Pivot for a hand-operated latch that carries one end of a loaded bar. All sizes count from the pivot axis.

- The pivot is a 20 mm steel pin, 100 long, which must not turn or creep here.
- Two straps swing on the pin's ends, 50 mm wide, with inner faces 35.5 mm to each side of the middle.
- Shut, the straps hang straight down and must stop there, against a 10 mm pin, also 100 long.
- The base plate's face is 60 mm behind the axis. It reaches from 52 below to 43 above, and the part is welded to it.
- Load: 22 kN downward, shared by both straps.
- Opened and shut for every workpiece.
- Yearly need: 20.

Both pins have to be parallel and tight, so this is a solid block, sawn from S355 flat bar, milled to outline and reamed. The bores are 19.97 and 9.98 mm, which grip standard m6 pins without further locking.

It is 70 mm wide, leaving each strap 0.5 mm of play. The load over the main pin's bore is 22,000 / (20 × 70) = 16 MPa. At the base plate the block is 78 mm high, where 22 kN at 60 mm bends it with 19 MPa. That height leaves 10 mm of plate below and 7 above for the weld.

The stop pin lies 30 mm behind the axis and 30 below. Half a strap and half a pin are 25 + 5 = 30 mm, so the straps touch it exactly when they hang straight. The front corners are cut off at a slant.

CAD program (CadQuery, mm):

```python
"""Latch lug."""

import cadquery as cq

DOWEL = {4: 3.99, 6: 5.99, 8: 7.98, 10: 9.98, 20: 19.97}  # reamed holes that grip an m6 pin
NOSE_X = 90
NOSE_T = 20
LATCH_BASE = (200, 95, 25)
LATCH_X, LATCH_H, LATCH_PIN_D, LATCH_LUG_W, LATCH_STOP_D = -15, 52, 20, 70, 10
STRAP_W = 50
LATCH_STOP = (STRAP_W + LATCH_STOP_D) / 2  # this pin stops the shut latch
LATCH_REST = (NOSE_X - NOSE_T - LATCH_BASE[2] - LATCH_X, LATCH_BASE[1] - LATCH_H)  # swung up past centre, it leans on this edge of its base


root, top, bottom = LATCH_REST[0], 36, -42
result = (
    cq.Workplane("XZ")
    .polyline([(root, bottom), (root, top), (10, top), (-24, 10), (-24, -20), (0, bottom)])
    .close()
    .extrude(LATCH_LUG_W / 2, both=True)
    .copyWorkplane(cq.Workplane("XZ", origin=(0, -LATCH_LUG_W / 2, 0)))
    .pushPoints([(0, 0)])
    .hole(DOWEL[LATCH_PIN_D])
    .copyWorkplane(cq.Workplane("XZ", origin=(0, -LATCH_LUG_W / 2, 0)))
    .pushPoints([(LATCH_STOP, -LATCH_STOP)])
    .hole(DOWEL[LATCH_STOP_D])
    .faces("<Y")
    .edges("%CIRCLE")
    .chamfer(0.5)
)
```
